This is the lower half of a child's wired car control, 50,000 a year; sizes run from the covers' front end and from its own underside and centreline. Two AA cells lie lengthwise side by side between contacts that clip over 1.2 mm edges, with 55.2 mm between the contact walls from 17.7 mm back, and a circuit board 27 mm wide lies 6.4 mm up, from 2.7 to 15.9 mm back, where thumbs press with 20 N at 7.8 mm back and 7.5 mm off centre. Two covers, together 35 x 82 mm outside with 1.3 mm walls, meet the base 7 mm up, and their 2 mm screws come from below, at 11 mm back through the board and at 76.9 mm back into a thread that starts 15.5 mm up; the second screw must stay in the base when undone.

Everything in the box stands on this piece, so it is one ABS moulding: a tray with a 1.3 mm floor. A 1.1 mm lip stands 1.3 mm above the joint and centres the covers with 0.1 mm of play.

Two cross walls end the cell bay. They are 1.7 mm thick at the floor and taper with the draft to the 1.2 mm that the contacts clip over.

The board rests on the front screw boss and on a small post near each side edge, in line with the thumbs. A post takes about 12 of the 20 N, some 10 MPa on the sliver of board it touches, which ABS bears.

The rear boss rises to 15.5 mm to meet the cover's thread. Its screw head sits 12.5 mm up a well, so a 6 mm screw is long enough. A 4.2 mm recess on top holds a washer that keeps the screw in.

The part in build123d (millimetres):

```python
"""Hand base."""

import math
from build123d import *

HOLE = 2.2  # clears a 2 mm screw
DRAFT = 1
SLOPE = math.tan(math.radians(DRAFT))
HEAD_D = 3.8
CELL_BAY = 55.2
MICRO_PX = -1.5  # a switch's plunger from the board's middle, along y
RETAINER_D = 4
RETAINER_T = 0.5
HAND_W = 35
HAND_L = 82
HAND_CORNER = 4
HAND_WALL = 1.3
HAND_EDGE = 2
HAND_SEAM_Z = 7
HAND_BEAD = 0.4
HAND_LIP = 1.1
HAND_LIP_H = 1.3
HAND_BAY_Y, PARTITION_T, PARTITION_H = 17.7, 1.2, 14
CAP_SCREW_Y, CAP_SEAT_Z = 11, 3
COVER_SCREW_Y, COVER_SEAT_Z, COVER_BOSS_Z, COVER_BOSS_D = 76.9, 12.5, 15.5, 6.2
BOARD_W = 27
BOARD_Y = (2.7, 15.9)
BOARD_Z = 6.4
MICRO_Y = sum(BOARD_Y) / 2
BUTTON_Y = MICRO_Y + MICRO_PX
UP = (Align.CENTER, Align.CENTER, Align.MIN)


def turned(profile, mode=Mode.ADD, at=(0, 0, 0)):
    """Revolves (radius, height) points about the upright through at."""
    with BuildSketch(Plane(at, x_dir=(1, 0, 0), z_dir=(0, -1, 0))) as section:
        Polygon(*profile, align=None)
    revolve(section.sketch, Axis(at, (0, 0, 1)), mode=mode)


def boss(d, root, tip, places=((0, 0),), mode=Mode.ADD):
    """Drafted round bosses or pockets from height root to tip, d across at the tip."""
    for x, y in places:
        turned([(0, root), (d / 2 + SLOPE * abs(tip - root), root), (d / 2, tip), (0, tip)], mode, (x, y, 0))


def slab(x, y, root, tip, corner=0, mode=Mode.ADD):
    """A drafted block or pocket over the spans x and y at height root, narrowing toward tip."""
    with BuildSketch(Plane.XY.offset(root)) as outline:
        with Locations((sum(x) / 2, sum(y) / 2)):
            Rectangle(abs(x[1] - x[0]), abs(y[1] - y[0]))
        if corner:
            fillet(outline.vertices(), corner)
    face = outline.sketch.face()
    extrude(face if tip > root else -face, abs(tip - root), taper=DRAFT, mode=mode)


def holes(d, places, start, depth, axis=(0, 0, 1)):
    """Straight holes along axis, from start to start + depth; places are the two other coordinates."""
    k = axis.index(1)
    with Locations(*[Plane((*p[:k], start, *p[k:]), z_dir=axis).location for p in places]):
        Cylinder(d / 2, depth, align=UP, mode=Mode.SUBTRACT)


def span(size, middle=0):
    return middle - size / 2, middle + size / 2


def hand_outline(inset):
    return span(HAND_W - 2 * inset), (inset, HAND_L - inset)


lip = HAND_WALL + 0.1
with BuildPart() as base:
    slab(*hand_outline(-HAND_BEAD), HAND_SEAM_Z, HAND_SEAM_Z - 1.2, HAND_CORNER + HAND_BEAD)
    slab(*hand_outline(0.4), HAND_SEAM_Z, 0, HAND_CORNER - 0.4)
    fillet(base.faces().sort_by(Axis.Z)[0].edges(), HAND_EDGE)
    slab(*hand_outline(lip), HAND_SEAM_Z, HAND_SEAM_Z + HAND_LIP_H, HAND_CORNER - lip)
    with BuildPart(mode=Mode.SUBTRACT) as room:
        slab(*hand_outline(lip + HAND_LIP + 0.03), HAND_SEAM_Z + HAND_LIP_H, HAND_WALL, HAND_CORNER - lip - HAND_LIP)
        fillet(room.faces().sort_by(Axis.Z)[0].edges(), 0.6)
    thick = PARTITION_T + 0.5
    for y in (HAND_BAY_Y - thick / 2, HAND_BAY_Y + CELL_BAY + thick / 2):
        slab(span(HAND_W - 2 * lip - 0.4), span(thick, y), HAND_WALL, HAND_WALL + PARTITION_H)
    for side in (-1, 1):
        slab(span(3, side * (BOARD_W / 2 + 0.2)), span(1.2, BUTTON_Y), HAND_WALL, BOARD_Z)  # carries the board beside the button
    for y, seat, top in ((CAP_SCREW_Y, CAP_SEAT_Z, BOARD_Z), (COVER_SCREW_Y, COVER_SEAT_Z, COVER_BOSS_Z)):
        boss(COVER_BOSS_D, HAND_WALL, top, [(0, y)])
        boss(HEAD_D + 0.4, 0, seat, [(0, y)], Mode.SUBTRACT)
        holes(HOLE, [(0, y)], 0, top)
    holes(RETAINER_D + 0.2, [(0, COVER_SCREW_Y)], COVER_BOSS_Z - RETAINER_T, RETAINER_T)  # the washer that keeps the cover's screw in the base

result = base.part
```
